- Job: narrow the gap between two sorter carts to under 5 mm, without harm if the carts touch.
- It hangs in a metal holder 625 mm long. Distances are measured outward from the holder's back face, heights from its middle.
- The holder has a slot from 4 to 6 mm out, 11 mm high, behind a mouth 8 mm high. Its front face is at 7.5 mm.
- The next cart's edge passes at 18 mm.
- The deck's top edge is 9 mm above the middle; the strip must not stand above it, since parcels slide across.
- Carts travel indoors and return upside down.
- 1,500 a year.

A soft piece with one section over its whole length is an extrusion, here in EPDM, cut to 625 mm.

The visible part is a U-shaped pleat with 2 mm walls, open at the top. Its outer wall ends 15 mm out and leaves 3 mm to the next cart. If the carts touch, the outer wall can bend into the 3 mm between the two legs, where a solid block would have to be crushed.

The pleat's top stands 7.5 mm above the middle, 1.5 mm below the deck's edge, and both tips are round so that parcels don't catch.

A foot 1.6 mm thick and 10.6 mm high slides into the slot with 0.4 mm of play. It is taller than the 8 mm mouth, so it can't pull out upside down. The slot is open at both ends, so a drop of glue at each end stops the strip creeping out lengthwise. A 3 mm stem joins it to the pleat, which starts 0.5 mm clear of the holder.

The part in build123d (millimetres):

```python
"""Gap strip."""

import math
from build123d import *

SHEET_T, BEND_R = 2, 2
FOLD_L = 625
LIP_HOLE_Z = 87
STRIP_Z = 94.5
HOLDER_W, HOLDER_H, HOLDER_WALL = 7.5, 14, 1.5
HOLDER_SLOT_OUT = 4
STRIP_OUT, STRIP_T, STRIP_GAP = 15, 2, 0.5
STRIP_LOW_Z, STRIP_STEM, STRIP_PLAY = 81, 3, 0.4


def sheet_section(middle, t=SHEET_T, r=BEND_R):
    """Section of a sheet with square folds, from the corners of its middle line."""
    middle = [Vector(p) for p in middle]
    across = [(b - a).normalized().rotate(Axis.Z, 90) * t / 2 for a, b in zip(middle, middle[1:])]
    shifts = [across[0], *(a + b for a, b in zip(across, across[1:])), across[-1]]
    with BuildSketch() as section:
        Polygon(*[p + s for p, s in zip(middle, shifts)], *[p - s for p, s in zip(middle, shifts)][::-1], align=None)
        for corner, a, b in zip(middle[1:], across, across[1:]):
            inward = (a + b) * math.copysign(1, a.cross(b).Z)
            fillet(section.vertices().sort_by_distance(corner + inward)[0], r)
            fillet(section.vertices().sort_by_distance(corner - inward)[0], r + t)
    return section.sketch


def strip_section():
    """A T-foot, and a soft pleat that closes the gap to the next cart to 3 mm."""
    half, top, low = STRIP_T / 2, STRIP_Z - LIP_HOLE_Z, STRIP_LOW_Z - LIP_HOLE_Z
    inner, outer = HOLDER_W + STRIP_GAP + half, STRIP_OUT - half
    with BuildSketch() as section:
        add(sheet_section([(inner, top - half), (inner, low + half), (outer, low + half), (outer, top - half)], STRIP_T, 1))
        with Locations((inner, top - half), (outer, top - half)):
            Circle(half)
        with Locations((HOLDER_SLOT_OUT, 0)):
            Rectangle(STRIP_T - STRIP_PLAY, HOLDER_H - 2 * HOLDER_WALL - STRIP_PLAY, align=(Align.MIN, Align.CENTER))
            Rectangle(inner - HOLDER_SLOT_OUT, STRIP_STEM, align=(Align.MIN, Align.CENTER))
    return section.sketch


with BuildPart() as strip:
    with BuildSketch(Plane.YZ):
        add(strip_section())
    extrude(amount=FOLD_L / 2, both=True)

result = strip.part
```
